Two of these go into each indexing table, one at either end of a rack, so 600 are needed a year.

Distances are from the rack's middle, along its axis.
- Rack: shoulder at 44 mm; beyond it a spigot 19.85 mm across, ending at 51.3 mm, with an O-ring at 48 mm.
- Cylinder: 32 mm honed bore in anodised aluminium. The bore has a side window, so the piston's own seal must be centred no nearer than 47 mm.
- Stop: a screw tip 7.85 mm across, chamfered 0.3 mm to a flat of 7.25 mm, meets the piston's end face, which must lie at 55.5 mm.
- A 4 mm damper rod passes out through the centre.
- Pressure up to 8 bar, 640 N, 40 cycles a minute.
- It is fitted and removed from the cylinder's end, with the rack in place.

The piston must slip onto the spigot from outside and come off the same way, so it is a cup with no screw. Air pressure holds it against the rack's shoulder.

I turn it from 42CrMo4 bar, because its end face strikes the stop. Round the 4.5 mm rod hole about 25 mm² touch, and 640 N makes 25 N/mm². The floor is 4 mm thick.

The body is 31.7 mm across and must not rub on the aluminium. A groove 29 mm in diameter carries a 4 mm PTFE guide band near the end. The seal groove lies inboard of it, centred at 47.5 mm and clear of the window. At 27.7 mm in diameter it squeezes a 2.5 mm cord by 14%.

The cup is 20 mm across with a chamfered mouth that leads it over the spigot's O-ring. Two M3 holes in the floor let a fitter draw the piston out.

CAD program (build123d, mm):

```python
"""Piston."""

from math import cos, radians, sin
from build123d import *

def steps(z, *rows, inside=False):
    """Section (d, z) of a stepped round from z upward. A row: d, its end, chamfers at its start and end."""
    points, side = [], 2 if inside else -2
    for d, end, *chamfers in rows:
        a, b = (*chamfers, 0, 0)[:2]
        points += [(d + side * a, z), (d, z + a), (d, end - b), (d + side * b, end)]
        z = end
    return list(dict.fromkeys((round(d, 6), round(z, 6)) for d, z in points))


def polar(r, *angles):
    return [(r * cos(radians(a)), r * sin(radians(a))) for a in angles]


BORE = 32
RACK_END = 44
RACK_D = BORE - 0.3
CUP_D = 20
SPIGOT_END = 51.3
DAMPER_ROD = 4
PISTON_END = 55.5
CUP_FLOOR = SPIGOT_END + 0.2
PISTON_SEAL = 47.5
PISTON_BAND = 52.3
BAND_D = BORE - 3
ROD_HOLE, PULLER_TAPS = DAMPER_ROD + 0.5, polar(7, 90, 270)  # M3, to draw it out
PISTON_OUT = steps(RACK_END, (RACK_D, PISTON_END, 0.5, 0.3))
PISTON_IN = steps(RACK_END, (CUP_D, CUP_FLOOR, 0.5), (ROD_HOLE, PISTON_END), inside=True)
PISTON_GROOVES = [(BORE - 4.3, PISTON_SEAL - 1.5, 3), (BAND_D, PISTON_BAND - 4.15 / 2, 4.15)]


def turn(outside, inside=(), grooves=(), mode=Mode.ADD):
    """Revolves a section about z and cuts its grooves (d, z, width)."""
    inside = inside or [(0, outside[0][1]), (0, outside[-1][1])]
    with BuildSketch(Plane.XZ) as section:
        Polygon(*dict.fromkeys((d / 2, z) for d, z in [*outside, *inside[::-1]]), align=None)
        for d, z, width in grooves:
            with Locations((d / 2, z)):
                Rectangle(5, width, align=Align.MIN, mode=Mode.SUBTRACT)
    return revolve(section.sketch, Axis.Z, mode=mode)


with BuildPart() as p:
    turn(PISTON_OUT, PISTON_IN, PISTON_GROOVES)
    with Locations(*PULLER_TAPS):
        Hole(3 / 2, PISTON_END)

result = p.part
```
